Twelve coils in a servo motor must be joined into three phases of four in series, with a common star point. Design the piece that does it.

Datum: the insulator walls it rests on, z away from the coils. Coil pins, 1 mm thick, rise to z 2.0 at (31.5, ±5) in each tooth's own axes; teeth stand every 30° from 0°. Phases U, V and W begin at the teeth at 240°, 210° and 180°. Their leads, 1.7 mm thick, come up from the side at 180°, beside an earth core, and are soldered here.

Earthed metal surrounds it: the frame at radius 36, a bracket rim at radius 34.1 from z 2.3 up, and a bearing plate reaching radius 21.5. Current is 2.6 A continuous and 8 A peak at 200 V. The windings reach about 115 °C and resin is cast below. Yearly need: 20,000.

Twenty-four pins and three leads in a flat space call for a printed circuit: a four-layer FR4 board, with one layer for each phase and one for the star point. Hand-wired links would cross each other under the bracket.

The ring runs from radius 22.8 to 33.5. That clears the bearing plate by 1.3 mm and the frame by 2.5, and the copper is set back further from the inner edge. It is 1.2 mm thick, so the pins stand 0.8 mm through for soldering.

Pin holes are 1.3 mm, which gives 0.15 mm all round to drop the board over 24 pins at once. The lead holes are 1.2 mm, at radius 27.8 and 14° beside each phase's first tooth, where the wire ends lie over the valley between two coils.

At 180° the rim has a notch 7 mm wide, in to 29.5 mm from the axis, where the leads come up. It leaves 0.85 mm beside the nearest pin holes.

The part in build123d (millimetres):

```python
"""Connection ring."""

import math
from build123d import *

teeth = 12
terminal_xy = (31.5, 5)
first_tooth = 210
ring_in, ring_out, ring_thick, ring_notch = 22.8, 33.5, 1.2, (29.5, 7)
coil_hole_d, phase_hole_d, phase_pad_r = 1.3, 1.2, 27.8
phase_teeth = (1, 0, -1)  # where U, V and W begin: fed in this order, the shaft turns anticlockwise as seen from the load
phase_aside = 14  # each lead is soldered so many degrees beside its first tooth, over the valley between two coil ends


def polar(r, angle):
    return r * math.cos(math.radians(angle)), r * math.sin(math.radians(angle))


def turned(x, y, angle):
    return polar(math.hypot(x, y), math.degrees(math.atan2(y, x)) + angle)


tooth_angles = [first_tooth + 360 / teeth * k for k in range(teeth)]
terminals = [(terminal_xy[0], side * terminal_xy[1]) for side in (-1, 1)]
coil_holes = [[turned(*xy, a) for xy in terminals] for a in tooth_angles]
phase_holes = [polar(phase_pad_r, tooth_angles[k] - phase_aside) for k in phase_teeth]

with BuildPart() as ring:
    with BuildSketch():
        Circle(ring_out)
        Circle(ring_in, mode=Mode.SUBTRACT)
        with Locations((-ring_notch[0], 0)):  # the leads come up here
            RectangleRounded(ring_out, ring_notch[1], 1, align=(Align.MAX, Align.CENTER), mode=Mode.SUBTRACT)
    extrude(amount=ring_thick)
    with Locations(*[p for pair in coil_holes for p in pair]):
        Hole(coil_hole_d / 2)
    with Locations(*phase_holes):
        Hole(phase_hole_d / 2)

result = ring.part
```
